A drone carries two radars, each under a plastic dome. This part closes the dome from below and sits between radar and airframe.

Datum: the flat mounting face on the airframe.

- The airframe has three 4.5 mm holes on a 76 mm circle and a 22 mm cable opening in the centre.
- The radar's body is 92 mm across and 25 mm high, with M4 threads on the same circle. M4 × 12 screws from the airframe's side hold everything; up to 2.4 mm of airframe lies under their heads.
- The antenna panel begins at the top of that body and must look out through the dome.
- The dome's foot is 115.6 mm outside and 111.4 mm inside; from there the dome narrows upward by 1.8° a side. It is bonded on and must be watertight.
- One radar hangs sideways on an open bracket: 10 N at 70 mm from the datum.
- Sun, hosing, pesticide. 80,000 a year.

Outdoor colour and weathering point to ASA, moulded as a round dish 118 mm across.

The floor is 3 mm thick. With the airframe's 2.4 mm it leaves more than 6 mm of M4 thread in the radar. The three screws clamp the floor between radar and airframe, so the sideways load hardly bends it.

The screws alone don't seal the floor. Water would creep between the clamped faces, and on the open bracket it also reaches the cable way and the screw holes. So when the radar is fitted, a ring of neutral-cure silicone sealant 86 mm across, just outside the screws, goes on each face of the floor, and the cable way is filled round the lead. The ring under the radar also keeps water that comes up the screw holes out of the dome. The screws are tightened while the silicone is still soft, and a radar that has been taken off needs fresh silicone.

The side wall rises to 26 mm, just under the antenna panel. There it forms a ledge 3.6 mm wide for the dome's foot, and a lip goes on 5 mm higher inside the dome. The gap between lip and dome is 0.3 mm at the ledge and 0.24 mm at the lip's top, because the dome narrows. Either moulding can be 0.2 mm off in diameter, and together they can take 0.2 mm from this gap. With a lip 0.2 mm further out all round, only 0.04 mm would be left at its top, and some domes would jam before they reach the ledge. The gap is filled by the bond, and the lip still keeps the dome central while it sets. The lip also stands before the panel's lowest 3 mm, so it is only 1 mm thick; its effect on the radar is to be tested.

The mould is filled through a disc across the 22 mm cable way, which is drilled out afterwards. The plastic flows evenly outward, and the gate's mark stays off the ledge that seals. A 1.5 mm radius joins floor and wall.

The side wall is fed through the 3 mm floor, so it is 3 mm thick too. If it filled the whole width under the ledge, it would be 4.4 to 4.8 mm thick, would sink and might hold voids. The dome's foot reaches 0.6 mm beyond the wall, so a rim 118 mm across carries it under the ledge. The rim is 2 mm high; at 3 mm, the plastic where it meets the wall would be 3.7 mm thick instead of 3.2 mm. A bevel outside keeps the corner of floor and wall at 3 mm.

CAD program (OpenSCAD, mm):

```openscad
// Radar base.
// Fitted with silicone: a ring 86 across on each face of the floor, and the cable way filled round the lead.

$fn = 240;

RADAR_D = 118;
RADAR_BASE = 26;
RADAR_PCD = 76;
RADAR_WAY = 22;  // cable way in the radar's base
eps = 0.01;

function polar(radius, angle, z = 0) = [radius * cos(angle), radius * sin(angle), z];

function xy(p) = [p[0], p[1]];
function unit(v) = v / norm(v);

// The points of an arc of the given radius that rounds corner b, on the way from a to c
function fillet(a, b, c, radius, steps = 16) =
    let (
        u = unit(a - b),
        v = unit(c - b),
        half = acos(u * v) / 2,
        inward = unit(u + v),
        centre = b + inward * radius / sin(half),
        middle = atan2(-inward[1], -inward[0]),
        turn = sign(cross(b - a, c - b)) * (90 - half)
    )
    [for (i = [0 : steps])
        let (angle = middle + turn * (2 * i / steps - 1))
        centre + radius * [cos(angle), sin(angle)]];

// A profile of (radius, z), revolved about z, with the corners that have a third number rounded to it.
module blended(profile) {
    n = len(profile);
    rotate_extrude()
        polygon([
            for (i = [0 : n - 1])
                let (
                    corner = profile[i],
                    before = xy(profile[(i + n - 1) % n]),
                    after = xy(profile[(i + 1) % n])
                )
                each len(corner) > 2
                    ? fillet(before, xy(corner), after, corner[2])
                    : [corner]
        ]);
}

RADAR_BOLTS = [for (k = [0 : 2]) polar(RADAR_PCD / 2, 90 + 120 * k)];

module radar_base() {
    r = RADAR_D / 2;
    difference() {
        // The wall is as thick as the floor that feeds it; a rim carries the dome's foot
        blended([
            [RADAR_WAY / 2, 0], [r - 4.6, 0], [r - 2.1, 2.5],
            [r - 1.8, RADAR_BASE - 2, 0.5], [r - 0.1, RADAR_BASE - 2], [r, RADAR_BASE],
            [r - 3.6, RADAR_BASE], [r - 3.7, RADAR_BASE + 5], [r - 4.7, RADAR_BASE + 5],
            [r - 5, 3, 1.5], [RADAR_WAY / 2, 3]
        ]);
        for (p = RADAR_BOLTS)
            translate(p - [0, 0, eps])
                cylinder(d = 4.5, h = 3 + 2 * eps);
    }
}

radar_base();
```
